Each side of a robot's wrist has a toothed belt running on the outside of a flat cheek. Design one guard that fits both sides.

- Datum: the front pulley's axis, on the cheek's face.
- The front pulley measures 120 mm over its flanges on one side of the wrist and 85 on the other. The rear pulley, 400 mm away, measures up to 85 and shifts 2 mm either way.
- The flanges reach 29.3 mm above the cheek, and the screw heads on the shaft ends 30.5.
- The cheek has three M6 threads between the belt's runs, at 100, 200 and 300 mm. It is round in front with 72 mm radius, and 140 mm wide at the rear, where it ends 70 mm behind the pulley's middle position with corners of 38 mm radius.
- The wrist may bump into fixtures. Fingers, brake dust and chips must stay out.
- Depot fitters take the guard off to see to the belt.
- Needed: 400 a year.

The guard has to take knocks, so thin sheet is out. I sand-cast it in A356 with 5 mm walls on one core. At 400 a year a pattern makes sense and a die does not.

The outline stays 2 mm inside the cheek's edge, 70 mm in radius at the front and squarish at the rear. Since the larger front pulley sets the room, the same casting fits the other side. About 2 mm remain beside that pulley's flange.

The roof is 37 mm high, with a field along the middle raised by 2 mm. Inside, it gives the shaft-end screws 3.5 mm of air. The sides lean in, so the pattern draws.

The three threads lie between the belt's runs, so the screws pass through cone-shaped posts inside the guard, with their heads in counterbores 9 mm deep. Rim and posts are milled in one plane and bear on the cheek together.

The part in FreeCAD (millimetres):

```python
"""Belt cover."""

import math
import FreeCAD as App
import Part
from FreeCAD import Vector

STOCK = 3  # machining stock on castings
CLEAR = {3: 3.4, 4: 4.5, 5: 5.5, 6: 6.6, 8: 9, 10: 11, 12: 13.5, 16: 17.5, 24: 25}
BELT_SPAN = 400
BELT_COVER_R, BELT_COVER_H, BELT_COVER_WALL, BELT_COVER_SCREWS = 70, 37, 5, [(100, 0), (200, 0), (300, 0)]
BELT_COVER_RIDGE, RIDGE_H = (24, 32), 2  # a raised field along the cover: its foot and its top, inside the rim


def rod(d, z0, z1, x=0, y=0):
    return Part.makeCylinder(d / 2, z1 - z0, Vector(x, y, z0))


def belt_outline(radius, end, z):
    """Round at the front pulley, square with round corners at the rear one."""
    far = BELT_SPAN + end / 2
    r = end / 2 - 32
    slope = math.atan2(radius - end / 2, far)
    setback = r * math.tan((math.pi / 2 - slope) / 2)
    middle = (math.pi / 2 - slope) / 2

    # the points of the upper side, mirrored for the lower one
    side_x = far - setback * math.cos(slope)
    side_y = end / 2 + setback * math.sin(slope)
    end_y = end / 2 - setback
    mid_x = far - r + r * math.cos(middle)
    mid_y = end_y + r * math.sin(middle)

    front_low, front_high = Vector(0, -radius, z), Vector(0, radius, z)
    side_low, side_high = Vector(side_x, -side_y, z), Vector(side_x, side_y, z)
    end_low, end_high = Vector(far, -end_y, z), Vector(far, end_y, z)
    return Part.Wire([
        Part.LineSegment(front_low, side_low).toShape(),
        Part.Arc(side_low, Vector(mid_x, -mid_y, z), end_low).toShape(),
        Part.LineSegment(end_low, end_high).toShape(),
        Part.Arc(end_high, Vector(mid_x, mid_y, z), side_high).toShape(),
        Part.LineSegment(side_high, front_high).toShape(),
        Part.Arc(front_high, Vector(-radius, 0, z), front_low).toShape(),
    ])


def belt_cover_shape(*levels):
    """A loft through the cover's outline; levels as (z, how far inside the rim)."""
    outlines = [belt_outline(BELT_COVER_R - less, 2 * (BELT_COVER_R - less) - 4, z) for z, less in levels]
    return Part.makeLoft(outlines, True, True)


def belt_cover_body():
    ridge = belt_cover_shape(*zip((BELT_COVER_H, BELT_COVER_H + RIDGE_H), BELT_COVER_RIDGE))
    cover = belt_cover_shape((-STOCK, 0), (BELT_COVER_H - 8, 1.5), (BELT_COVER_H - 2.5, 4), (BELT_COVER_H, 9))
    return cover.fuse(ridge).removeSplitter()


def belt_cover_core():
    wall = BELT_COVER_WALL
    room = belt_cover_shape((-25, wall + 1), (-STOCK, wall), (BELT_COVER_H - 9, wall + 1.5), (BELT_COVER_H - wall, wall + 5))
    field = belt_cover_shape(*[(BELT_COVER_H - wall + up, less + 1) for up, less in zip((0, RIDGE_H), BELT_COVER_RIDGE)])
    room = room.fuse(field).removeSplitter()
    posts = [Part.makeCone(6.5, 11, BELT_COVER_H + RIDGE_H, Vector(x, y, -STOCK)) for x, y in BELT_COVER_SCREWS]
    return room.cut(posts)


piece = belt_cover_body().cut(belt_cover_core())

# rim
piece = piece.cut(Part.makeBox(BELT_SPAN + 180, 180, 2 * STOCK, Vector(-90, -90, -2 * STOCK)))

# screw holes
piece = piece.cut([rod(CLEAR[6], 0, BELT_COVER_H, x, y) for x, y in BELT_COVER_SCREWS])

# counterbores
piece = piece.cut([rod(12, BELT_COVER_H - 7, BELT_COVER_H + RIDGE_H, x, y) for x, y in BELT_COVER_SCREWS])

result = piece.removeSplitter()
Part.show(result)
```
